Spanning a puzzle cube, the bridge holds the motor for its top face. Origin at the cube's centre, x along the span, z up.

- Motor: 42.3 square, flange down at z = 56; pilot 22 x 2, four M3 threads on a 31 square.
- Two uprights, 45 wide, with ears from x = ±50 to ±56, tops at z = 19.5. Each ear's inner face has a mortise 2.6 x 5.6, 3.5 deep, at y = ±20, z = 11. A side motor's screw heads, 5.7 across, stand 1.65 proud of that face at y = ±15.5, z = 15.5.
- Behind the ears lie side motors, 42.3 square with corners cut 4.5, centred on the x axis, to x = ±94.
- Uprights and side motors slide out 8 mm by hand. The bridge then lifts off; pushed back, they lock it.
- It floats 0.3 mm sideways to line up on the cube.
- The cube sweeps 40 mm about the centre.
- 50 N at the top, along x or y.
- Up to 55 °C; ten a year.

What shapes the bridge is that it must lock and release without a tool. Each of its four clips has a wall inside the ear and a cheek beside it, and is open outward. A tenon, 2 x 5 in section, stands on the wall and enters the mortise by 3 mm as the upright comes in. With the upright 8 mm out, nothing holds the bridge down. The clips leave 0.3 mm round the ears for the float.

The legs rest on the ears at z = 19.5, and a channel in them lets the side motors slide. The channel starts at x = 55.5, which leaves 0.5 mm before the motors' front faces for the float of 0.3 mm. If it started flush with them, at x = 56, their upper corners would stop the legs, and the bridge would float along y, but not at all along x.

The top motor sits in a pocket 7 deep on a 7.5 mm floor. Its screw heads are sunk 1.5 mm, so they hardly show below.

Three openings a side, 34 wide, save material and leave two rails of 5.5 x 9.5 mm. If one leg takes all 50 N along x, they see 50 x 44 / 165 = 13 MPa, which PETG carries.

Ten such shapes a year are printed. The flat top lies on the bed, with support under the seat, end walls and tenons.

The model, in build123d:

```python
"""Bridge. Built about the cube's centre."""

from build123d import *

FLANGE = 56  # motor flanges from the cube's centre
PLAY = 0.2  # a side, between printed faces and what is pushed into them
LIFT_PLAY = 0.3  # a side, round the ears and in their mortises, so that the bridge can line up on the cube
CHAMFER = 0.5  # lead-ins
M3_CLEAR = 3.4
M3_SINK = 6.4  # counterbore for a button head
MOTOR_S = 42.3
CAP_CORNER = 4.5
MOTOR_PITCH = 31
SEAT_S, SEAT_R = MOTOR_S + 2 * PLAY, 1
PILOT_HOLE = 22.5
FRAME_W = 45  # width of the uprights and the bridge
PILLAR_IN, PILLAR_OUT = 50, 95.5
EAR_TOP = 19.5  # above the motor's axis
LUG_L = 10
LUG_R = 5
FLANGE_GRIP = FLANGE - PILLAR_IN  # plastic under the head of a motor screw
BRIDGE_TOP = 63
BRIDGE_UNDER = 53.5
BRIDGE_SEAT_X, BRIDGE_SEAT_UNDER = 26, 48.5
SHOULDER_X, SHOULDER_Z = 76.5, 45
LEG_BOTTOM = EAR_TOP
CHANNEL_X = FLANGE - 0.5  # clear of the side motors' front faces, so that the bridge can float along x
POCKET_W = 34
POCKETS = [(BRIDGE_SEAT_X, 44.5, 2), (48, 73.5, 0.5), (SHOULDER_X, 93, 0.5)]  # from, to, corner radius
CLIP_X0, CLIP_X1, CLIP_Y0, CLIP_Y1 = 46, 54.5, 19, 25.5
CLIP_BOTTOM, CLIP_KNEE, CLIP_TOP = 8.5, 23, 28.5
CAP_LUG_OUT, CAP_LUG_H = 2, 6
TENON_L, TENON_W, TENON_H = 3, 2, 5
TENON_Y, TENON_Z = CLIP_Y0 + TENON_W / 2, CLIP_BOTTOM + TENON_H / 2
MOTOR_HOLES = [(x * MOTOR_PITCH / 2, y * MOTOR_PITCH / 2) for x, y in ((1, 1), (-1, -1), (-1, 1), (1, -1))]


def octagon(side, corner):
    """A square with its corners cut off."""
    with BuildSketch() as outline:
        Rectangle(side, side)
        chamfer(outline.vertices(), corner)
    return outline.sketch


def corner_lug(out, rows):
    """The lugs round the two outer corners of a motor seat; rows of (height, how far they stand out)."""
    with BuildPart() as lug:
        for z, proud in rows:
            with BuildSketch(Plane.XY.offset(z)) as section:
                with Locations((PILLAR_OUT - LUG_L, FRAME_W / 2 - LUG_L)):
                    Rectangle(LUG_L + proud, LUG_L + proud, align=Align.MIN)
                fillet(section.vertices().sort_by(Axis((0, 0, 0), (1, 1, 0)))[-1], LUG_R - out + proud)
        loft(ruled=True)
        mirror(about=Plane.XZ)
    return lug.part


half, wall, jaw = FRAME_W / 2, PILLAR_IN - LIFT_PLAY, FRAME_W / 2 + LIFT_PLAY
lugs = corner_lug(CAP_LUG_OUT + 2, [(LEG_BOTTOM, CAP_LUG_OUT), (LEG_BOTTOM + CAP_LUG_OUT, CAP_LUG_OUT), (LEG_BOTTOM + CAP_LUG_H, 0)])
channel = octagon(SEAT_S, CAP_CORNER)
with BuildPart() as bridge:
    with BuildSketch(Plane.XZ):
        Polygon((0, BRIDGE_SEAT_UNDER), (BRIDGE_SEAT_X, BRIDGE_SEAT_UNDER), (BRIDGE_SEAT_X, BRIDGE_UNDER), (PILLAR_IN, BRIDGE_UNDER), (PILLAR_IN, LEG_BOTTOM),
                (PILLAR_OUT, LEG_BOTTOM), (PILLAR_OUT, SHOULDER_Z), (SHOULDER_X, BRIDGE_TOP), (0, BRIDGE_TOP), align=None)
    extrude(amount=half, both=True)
    chamfer([edge for edge in bridge.edges() if abs(edge.center().Y) > half - CHAMFER and edge.bounding_box().max.Z > BRIDGE_TOP - CHAMFER and edge.center().X > CHAMFER], CHAMFER)
    add(lugs)
    for side in (1, -1):  # clips, which take the ears of an upright
        for z, x0, y1 in ((CLIP_BOTTOM, CLIP_X0, CLIP_Y1), (CLIP_KNEE, CLIP_X0, CLIP_Y1), (CLIP_TOP, PILLAR_IN, half)):
            with BuildSketch(Plane.XY.offset(z)):
                with Locations(((x0 + CLIP_X1) / 2, side * (CLIP_Y0 + y1) / 2)):
                    Rectangle(CLIP_X1 - x0, y1 - CLIP_Y0)
        loft(ruled=True)
    with BuildSketch():
        for x0, x1, radius in POCKETS:
            with Locations(((x0 + x1) / 2, 0)):
                RectangleRounded(x1 - x0, POCKET_W, radius)
    extrude(amount=BRIDGE_TOP, mode=Mode.SUBTRACT)
    with BuildSketch(Plane.XY.offset(CLIP_BOTTOM)):  # room for the ears, with a lead-in
        Polygon((wall, 0), (CLIP_X1, 0), (CLIP_X1, jaw + 1), (CLIP_X1 - 1, jaw), (wall, jaw), align=None)
        mirror(about=Plane.XZ)
    extrude(amount=LEG_BOTTOM - CLIP_BOTTOM, mode=Mode.SUBTRACT)
    for y in (-TENON_Y, TENON_Y):  # tenons, with a lead-in
        for x, less in ((wall, 0), (PILLAR_IN + TENON_L - CHAMFER, 0), (PILLAR_IN + TENON_L, 2 * CHAMFER)):
            with BuildSketch(Plane.YZ.offset(x)):
                with Locations((y, TENON_Z)):
                    Rectangle(TENON_W - less, TENON_H - less)
        loft(ruled=True)
    with BuildSketch(Plane.YZ.offset(CHANNEL_X)):  # channel in which the side motor slides
        add(channel)
    extrude(amount=PILLAR_OUT + CAP_LUG_OUT - CHANNEL_X, mode=Mode.SUBTRACT)
    mirror(about=Plane.YZ)
    with BuildSketch(Plane.XY.offset(FLANGE)):  # NEMA 17 seat
        RectangleRounded(SEAT_S, SEAT_S, SEAT_R)
    extrude(amount=BRIDGE_TOP - FLANGE, mode=Mode.SUBTRACT)
    with Locations(Location((0, 0, BRIDGE_SEAT_UNDER), (180, 0, 0))):
        Hole(PILOT_HOLE / 2)
        with Locations(*MOTOR_HOLES):
            CounterBoreHole(M3_CLEAR / 2, M3_SINK / 2, FLANGE - BRIDGE_SEAT_UNDER - FLANGE_GRIP)

result = bridge.part
```
